This disc closes the stern of an underwater vehicle's pressure hull and takes all its fittings. Positions are mm across/up from the hull's axis.
- Seats on a flange of 115 outside and 86 bore, whose face seal reaches 95.8 diameter.
- Eight M3 screws into the flange on a 106.7 circle, 25 and 72 degrees either side of the vertical, above and below.
- Two frame brackets on the outer face, each drawn on by an M4 bolt at ±52.5/0.
- Eleven M10 fittings, each with an 11 x 1.5 O-ring under its head outside and a nut inside: ±10.5/-10.5, ±31.5/-10.5, ±10.5/10.5, ±31.5/10.5, 0/31.5, ±15/-30.
- 0.5 MPa outside, fresh and sea water.
- 500 a year.

Eleven sealed holes in one disc call for flat faces and true positions, so I turn it from 6061-T6 bar and cut all the holes in one set-up. Anodising protects it in the sea.

It is 6 mm thick. Each port is 10.1 mm, with a seat 14 mm wide and 1.15 deep on the outside, which squeezes the 1.5 mm cord by 23% and leaves 4.85 mm of metal. A plain disc of that thickness, resting on the flange's 86 mm bore, sees 1.25 x 0.5 x (43/4.85)² = 49 MPa. A hole about doubles it, to some 100 MPa, well below the alloy's 240 MPa yield.

The inner face stays plain, because the seal's groove is in the flange. The M4 threads go right through, which is harmless: their inner edge lies at radius 50.5, outside the seal's 47.9. The eight M3 holes are plain 3.4 mm clearance holes.

The model, in build123d:

```python
"""Rear cap."""

from math import cos, radians, sin
from build123d import *

CLEAR = {2: 2.4, 2.5: 2.7, 3: 3.4, 4: 4.5, 6: 6.6}
LEAD_IN = 0.5
RING_D = 115
RING_PCD, RING_ANGLES = 106.7, (25, 72)  # eight screws, mirrored about both centre lines
CAP_T = 6
PORT_D, PORT_SEAT_D, PORT_SEAT_DEPTH = 10.1, 14, 1.15  # M10 ports with O-ring 11 x 1.5
PORT_PITCH, LOW_PORTS = 21, (15, -30)  # room for a 16 mm socket
PORTS = {  # across and above the hull's axis
    **{(name, side): (side * k * PORT_PITCH, row * PORT_PITCH / 2) for name, k, row in (("lift", 0.5, -1), ("stern", 1.5, -1), ("lamp", 0.5, 1)) for side in (1, -1)},
    **{name: (k * PORT_PITCH, row * PORT_PITCH / 2) for name, k, row in (("vent", 1.5, 1), ("switch", 0, 3), ("charge", -1.5, 1))},
    "depth": LOW_PORTS, "tether": (-LOW_PORTS[0], LOW_PORTS[1])}
BRACKET_BOLT_X = 52.5  # outside the face seal; holds the cap in the frame while the flange is off it
SIDES = (1, -1)
BASE = (Align.CENTER, Align.CENTER, Align.MIN)


def polar(radius, angle):
    return radius * cos(radians(angle)), radius * sin(radians(angle))


RING_HOLES = [polar(RING_PCD / 2, pole + side * angle) for pole in (90, 270) for angle in RING_ANGLES for side in SIDES]
PORT_HOLES = [(x, -rise) for x, rise in PORTS.values()]  # the cap's y points down


def rod(d, start, end, mode=Mode.ADD):
    start, end = Vector(start), Vector(end)
    with Locations(Plane(start, z_dir=end - start)):
        Cylinder(d / 2, (end - start).length, align=BASE, mode=mode)


def hole(d, start, end):
    rod(d, start, end, Mode.SUBTRACT)


def about(size, centre=0):
    return centre - size / 2, centre + size / 2


with BuildPart() as cap:
    Cylinder(RING_D / 2, CAP_T, align=BASE)
    chamfer(cap.edges().filter_by(GeomType.CIRCLE), LEAD_IN)
    for x, y in RING_HOLES:
        hole(CLEAR[3], (x, y, 0), (x, y, CAP_T))
    for x in about(2 * BRACKET_BOLT_X):
        hole(4, (x, 0, 0), (x, 0, CAP_T))
    for x, y in PORT_HOLES:
        hole(PORT_D, (x, y, 0), (x, y, CAP_T))
        hole(PORT_SEAT_D, (x, y, CAP_T), (x, y, CAP_T - PORT_SEAT_DEPTH))

result = cap.part
```
